The cook holds a batter dispenser by this part and presses a lever above it with the same thumb, beside a grill at 200 °C.

Distances are from the can's axis, heights from the fixing screw.
- Fixing: a steel saddle on the can, with a flat face 22 mm wide and 17 mm high at 64.5 mm, spreading to 27 × 22 mm near the wall. It is tapped M5. The screw is 12 mm long with a 9.5 mm head on a 10 mm washer, and needs 6 mm of thread.
- The can's radius is 57.5 mm. Its rim overhangs to 63.5 mm, from 17 mm up.
- The pressed lever comes down to 22.9 mm high at 70 mm out, and to 32 mm between 90 and 108 mm.
- Three fingers pull up with 63 N: 40 N against the thumb and 23 N for the full can, which weighs 2.3 kg.
- Hands are wet and greasy. It is washed daily.

Make 3,000 a year.

Near a grill the handle must stay stiff and not conduct, so I mould it in bakelite, a thermoset that won't soften. The mould parts on the upright middle plane, with 2° of draft.

The root is about 37 mm wide and narrows to a 19 mm grip with three finger grooves, centred about 130, 152 and 175 mm out. They keep a greasy hand in place. The top stays below the pressed lever.

A 5 mm web clamps on the saddle's face. The root stands 0.3 mm off the can, so the face alone takes the seating, and the pocket fits the saddle's sides to stop turning. The pocket is open below and drains, though the joint isn't sealed.

A channel runs along the underside. At the screw it is 14 mm wide, for the washer; along the grip it is 6 mm, which leaves side walls of about 6 mm. The back above it is about 11 mm thick and cures more slowly. The solid tail beyond it is about 15 mm thick, cures last and sets the time in the mould. The grip lies above the screw's line, so a straight driver passes beneath it.

The fingers pull with 63 N right at the channel's mouth, where sharp edges would cut into them. Both edges therefore have a 1 mm round along the grip, from 117 to 197 mm out. Nearer the screw and at the channel's far end, where no finger pulls, they stay sharp.

CAD program (FreeCAD, mm):

```python
"""Handle."""

import math

import FreeCAD as App
import Part
from FreeCAD import Vector

CAN_D = 115
RIM_D = 7
RIM_FOOT = 218
CAN_WALL = 1
CAN_R = CAN_D / 2
RIM_R = CAN_R - CAN_WALL + RIM_D / 2
HANDLE_Z = 201
ROOT_X, NECK_X, ROOT_W, GRIP_W, NECK_BLEND, HANDLE_EDGE, HANDLE_DRAFT = 50, 120, 38, 19, 100, 3.8, 2
HANDLE_SIDE = [  # corners of the side view with their radii: root, three finger grooves, tail, back
    (ROOT_X - 2, -17, 0), (113, 7, 5), (122, 3.5, 4.5), (130, 16.5, 7.5), (143, 7.5, 5.5), (152, 18, 9), (165, 8.5, 5.5), (175, 18.5, 7), (183, 13.5, 6),
    (211, 15.5, 5), (215, 37.5, 10), (NECK_X, 31.5, NECK_BLEND), (ROOT_X - 2, 16, 0)]
MOUNT_W = 27
MOUNT_H = 22
MOUNT_L = 7
MOUNT_TAPER = 2.5
MOUNT_CORNER = 4
ROOT_GAP, MOUNT_PLAY, WELD_ROOM = 0.3, 0.2, 2.5  # the handle seats on the mount's face and stands clear of the can
SCREW_SEAT = 5
SCREW_HOLE = 5.5
SEAT_X = CAN_R + MOUNT_L + SCREW_SEAT
CHANNEL = [(SEAT_X, 14, 11), (NECK_X - 4, 6, 20), (198, 6, 25), (210, 6, 9)]  # x, width and roof of the open channel under the handle
MOUTH_EDGE = 1  # round on the channel's mouth, where the fingers pull


def rounded_outline(corners):
    """Draws a closed outline from corners given as (point, radius)."""
    edges = []
    for i, (corner, r) in enumerate(corners):
        before = (corners[i - 1][0] - corner).normalize()
        after = (corners[(i + 1) % len(corners)][0] - corner).normalize()
        half = before.getAngle(after) / 2
        start = corner + before * (r / math.tan(half))
        end = corner + after * (r / math.tan(half))
        middle = corner + (before + after).normalize() * (r / math.sin(half) - r)
        if i:
            edges.append(Part.LineSegment(last, start).toShape())
        else:
            first = start
        if r:
            edges.append(Part.Arc(start, middle, end).toShape())
        last = end
    edges.append(Part.LineSegment(last, first).toShape())
    return Part.Wire(edges)


def side_outline(y):
    """The outline of the side view at a distance y from the middle, drawn in by the draft."""
    inset = abs(y) * math.tan(math.radians(HANDLE_DRAFT))
    points = [Vector(x, y, z) for x, z, r in HANDLE_SIDE]
    corners = []
    for i, point in enumerate(points):
        r = HANDLE_SIDE[i][2]
        before = (points[i - 1] - point).normalize()
        after = (points[(i + 1) % len(points)] - point).normalize()
        turn = before.cross(after).y  # positive where the corner points outwards
        if r:
            r -= math.copysign(inset, turn)
        corners.append((point + (before + after) * (inset / turn), r))
    return rounded_outline(corners)


def handle_body():
    plan = [(ROOT_X, ROOT_W / 2, 0), (NECK_X, GRIP_W / 2, NECK_BLEND), (2 * NECK_X, GRIP_W / 2, 0)]
    reach = ROOT_W / 2 + 1
    side = Part.makeLoft([side_outline(y) for y in (-reach, 0, reach)], True, True)
    corners = [(Vector(x, -y, -50), r) for x, y, r in plan] + [(Vector(x, y, -50), r) for x, y, r in plan[::-1]]
    top = Part.Face(rounded_outline(corners)).extrude(Vector(0, 0, 100))
    body = side.common(top)
    edges = [
        e for e in body.Edges
        if all(abs(v.Y) > 1 for v in e.Vertexes) and abs(e.Vertexes[-1].X - e.Vertexes[0].X) > 0.01
    ]
    return body.makeFillet(HANDLE_EDGE, edges)


def handle_root_core():
    """The root's fit round the can and under its rim, and the pocket for the mount, which is open below to drain."""
    wall, ledge, outer = CAN_R + ROOT_GAP, RIM_FOOT - 0.5 - HANDLE_Z, RIM_R + RIM_D / 2 + 0.5
    profile = [(0, -40), (wall, -40), (wall, ledge - 1.5), (outer, ledge), (outer, 60), (0, 60), (0, -40)]
    # drawn on the side away from the handle, which keeps the seam out of the root
    face = Part.Face(Part.makePolygon([Vector(-x, 0, z) for x, z in profile]))
    core = face.revolve(Vector(0, 0, 0), Vector(0, 0, 1), 360)
    sections = []
    for x, more in ((CAN_R - 3, WELD_ROOM), (CAN_R + MOUNT_L, MOUNT_PLAY - MOUNT_TAPER)):
        half, top, r = MOUNT_W / 2 + more, MOUNT_H / 2 + more, MOUNT_CORNER + more
        bottom = top - 2 * MOUNT_H
        corners = [(-half, bottom, r), (half, bottom, r), (half, top, r), (-half, top, r)]
        sections.append(rounded_outline([(Vector(x, y, z), r) for y, z, r in corners]))
    return core.fuse(Part.makeLoft(sections, True))


def handle_channel_core():
    """A channel, open below for the brush, that thins the grip and takes the screw's head and the driver."""
    sections = []
    for x, width, roof in CHANNEL:
        top = width / 2
        foot = top + 80 * math.tan(math.radians(HANDLE_DRAFT))
        corners = [(-foot, roof - 80, 0), (foot, roof - 80, 0), (top, roof, 2.5), (-top, roof, 2.5)]
        sections.append(rounded_outline([(Vector(x, y, z), r) for y, z, r in corners]))
    return Part.makeLoft(sections, True, True)


def round_mouth(handle):
    """Rounds the channel's mouth along the grip, which is cut out and joined on again so that the rounds end on flat faces."""
    start, end = CHANNEL[1][0] + 1, CHANNEL[2][0] - 1
    slab = Part.makeBox(end - start, 100, 100, Vector(start, -50, -50))
    grip = handle.common(slab)
    edges = [  # the mouth's lie near the middle and below the channel's roof
        e for e in grip.Edges
        if all(abs(v.Y) < 4 and v.Z < 16.5 for v in e.Vertexes) and abs(e.Vertexes[-1].X - e.Vertexes[0].X) > 0.01
    ]
    return handle.cut(slab).fuse(grip.makeFillet(MOUTH_EDGE, edges))


screw_hole = Part.makeCylinder(SCREW_HOLE / 2, SCREW_SEAT + 0.5, Vector(SEAT_X, 0, 0), Vector(-1, 0, 0))

result = round_mouth(handle_body().cut(handle_root_core()).cut(handle_channel_core()).cut(screw_hole))
Part.show(result)
```
